This hub joins a track's toothed drive wheel to its shaft. All positions run outward from the outer face of the shaft's last bearing, whose inner ring is 33.6 mm across. The shaft is 25 mm in diameter and ends at 69 mm. It has an 8 x 7 mm key, 40 mm long, centred at 40 mm. A 40 x 52 x 7 lip seal sits from 1 to 8 mm, and its fixed housing also ends at 8 mm. The toothed wheel is of wear steel of 450 HB, 20 mm thick, centred at 38 mm, with a 55.3 mm bore, and is welded on. A washer of 56 mm, screwed to the shaft's end, holds everything. Peak torque is 190 N m, in mud. Make 300 a year.

One turned piece in S355 does four jobs along its 70 mm: it locates on the bearing, holds a hardened ring for the seal, carries the wheel and takes the key. S355 welds readily, but the wheel's hard steel needs a low-hydrogen filler and the preheat that its maker gives for 20 mm.

The first millimetre is 33 mm across, so it touches only the inner ring. Then come 9 mm at 35.04 mm diameter, the seat of a ring of 35 x 40 x 9 mm on which the seal's lip runs. Bare S355 would fail there in mud: it has about 170 HB, and a lip with grit under it needs about 55 HRC, so it would wear a groove and leak. The ring is a piece of its own, hardened to 55 HRC and plunge-ground outside, with its leading edge rounded for the lip. It is pressed on after welding, up to the collar, with 0.04 mm of interference. Its seat keeps 1.2 mm of wall at the keyway's corners, which is enough, since the key itself starts only at 20 mm. A 65 mm collar starts at 10 mm, which leaves 2 mm to the fixed housing, and ends at 28 mm, where the wheel seats against it. The rest is 55 mm across and enters the wheel's bore with 0.3 mm to spare.

The hub stands 1 mm beyond the shaft's end, so the washer clamps the hub and not the shaft. The keyway is broached right through. At 190 N m the key pushes with 15.2 kN on about 3 x 32 mm, or 158 MPa, under half the steel's yield strength.

The part in CadQuery (millimetres):

```python
"""Sprocket hub."""

import cadquery as cq

LEAD = 0.5  # chamfer on turned edges
PRESS = 0.04  # interference of the seal's ring on its seat
SEAL_RING = (35, 40, 9)  # bore, outside, width; a piece of its own, hardened and ground, pressed on after welding
KEY_W = 8
KEY_HUB = 3.3
SHAFT_D = 25
SPROCKET_HUB_L = 70
SPROCKET_HUB = [(33, 1), (SEAL_RING[0] + PRESS, SEAL_RING[2]), (65, 18), (55, SPROCKET_HUB_L - 28)], [(SHAFT_D, SPROCKET_HUB_L)]


def half_outline(turned):
    """(r, z) corners of a turned piece, up the outside and down the inside, with a lead-in on every edge."""
    def wall(rows):
        z, points = 0, []
        for d, length in rows:
            points += [cq.Vector(d / 2, z), cq.Vector(d / 2, z + length)]
            z += length
        return points
    corners = wall(turned[0]) + wall(turned[1])[::-1]
    out = []
    for a, b, c in zip(corners[-1:] + corners, corners, corners[1:] + corners[:1]):
        if (b - a).cross(c - b).z > 0:
            lead = min(LEAD, (a - b).Length / 2.5, (c - b).Length / 2.5)
            out += [b + (a - b).normalized() * lead, b + (c - b).normalized() * lead]
        else:
            out.append(b)
    return [(p.x, p.y) for p in out]


def make_sprocket_hub():
    keyway = cq.Workplane("XY").box(
        SHAFT_D / 2 + KEY_HUB, KEY_W, 2 * SPROCKET_HUB_L, centered=(False, True, True)
    )
    return (
        cq.Workplane("XZ")
        .polyline(half_outline(SPROCKET_HUB))
        .close()
        .revolve(360, (0, 0, 0), (0, 1, 0))
        .cut(keyway)
    )


result = make_sprocket_hub()
```
